Each pair of a drone's landing legs is bent from one tube, which crosses under the nylon belly. This part joins such a tube to the belly, one at the front and one at the rear. Datum: belly face, z downward; x across the aircraft, y fore and aft.
- Four M5 screws at x ±17 and ±50, y 0. Behind each, a metal spacer 10 mm across is flush with the belly and takes the clamping force.
- The leg tube, 20 mm across, runs along x with its axis at z 22.
- Two caps, centred at x ±67, clamp the tube from below with M4 screws at x ±62, y ±14.5. The caps begin at z 22.4. Under each hangs a cargo rail, at x ±72.
- In flight the legs and cargo pull down with 300 N; a hard landing pushes up with 900 N, net of the cargo, which pulls each cap down with 620 N.
- Outdoor use. 300 a year.

Two saddles and a flat strip between them are quick to mill from 6061-T6 bar, and 300 a year would not repay a die.

The saddles are 20 mm long and 40 mm wide, to hold the caps' screws outside the tube. They are 21.6 mm high. With caps that begin at 22.4 mm this leaves a gap of 0.8 mm, so the screws clamp the tube and not the two blocks. Between belly and tube 12 mm of metal remains. The M4 threads are 14 mm deep.

Between the saddles the beam is only 8 mm thick and 20 mm wide, which still covers the 10 mm spacers. In a hard landing each saddle is pushed up with 450 N, 17 mm outside the nearest screw. At that hole the section is 14.5 x 8 mm, so even without help from the belly the stress is 7,650 / 155 = 49 MPa. Inner corners of the outline are rounded 5.5 mm, for a stout cutter.

The part in CadQuery (millimetres):

```python
"""Gear beam. It lies against the belly on z = 0; the leg tube (the hoop) rests in the saddles at its ends."""

import cadquery as cq

CLEAR = {3: 3.4, 4: 4.5, 5: 5.5}  # clearance holes
BELLY_Z = 483
GEAR_D = 20
HOOP_Z = 461
BEAM_W, BEAM_T, BEAM_SCREWS = 20, 8, (-50, -17, 17, 50)
SADDLE_L = 20
SADDLE_W = 40
SADDLE_SCREW = 14.5
SADDLE_TAP = 14
SADDLE_GAP = 0.4
SADDLE_OFFSET = 5  # a cap's screws lie this far inboard of its middle and the rail this far outboard, so that a driver passes the rail
RAIL_X = 72
SADDLE_X = RAIL_X - SADDLE_OFFSET


def corners(length, width):
    return [(x * length / 2, y * width / 2) for x, y in ((1, 1), (-1, 1), (-1, -1), (1, -1))]


BEAM_H = BELLY_Z - HOOP_Z - SADDLE_GAP
SADDLE_HOLES = corners(2 * (SADDLE_X - SADDLE_OFFSET), 2 * SADDLE_SCREW)


def beam_blank():
    return (
        cq.Workplane("XY")
        .rect(2 * SADDLE_X, BEAM_W)
        .extrude(BEAM_H)
        .rarray(2 * SADDLE_X, 1, 2, 1)
        .rect(SADDLE_L, SADDLE_W)
        .extrude(BEAM_H)
        .edges("|Z")
        .filter(lambda e: abs(e.Center().y) < BEAM_W / 2 + 1)
        .fillet(5.5)
        .edges("|Z")
        .filter(lambda e: abs(e.Center().y) > SADDLE_W / 2 - 0.1)
        .fillet(2)
    )


relief = cq.Workplane("XY", origin=(0, 0, BEAM_T)).box(
    2 * SADDLE_X - SADDLE_L, 2 * SADDLE_W, BEAM_H, centered=(True, True, False)
)
hoop = (
    cq.Workplane("YZ", origin=(0, 0, BEAM_H + SADDLE_GAP))
    .circle(GEAR_D / 2)
    .extrude(2 * RAIL_X, both=True)
)

beam = (
    beam_blank()
    .cut(relief)
    .cut(hoop)
    .copyWorkplane(cq.Workplane("XY", origin=(0, 0, BEAM_H)))
    .pushPoints([(x, 0) for x in BEAM_SCREWS])
    .hole(CLEAR[5])
    .pushPoints(SADDLE_HOLES)
    .hole(4, SADDLE_TAP)  # M4
    .pushPoints(SADDLE_HOLES)
    .hole(3.3)
)

result = beam
```
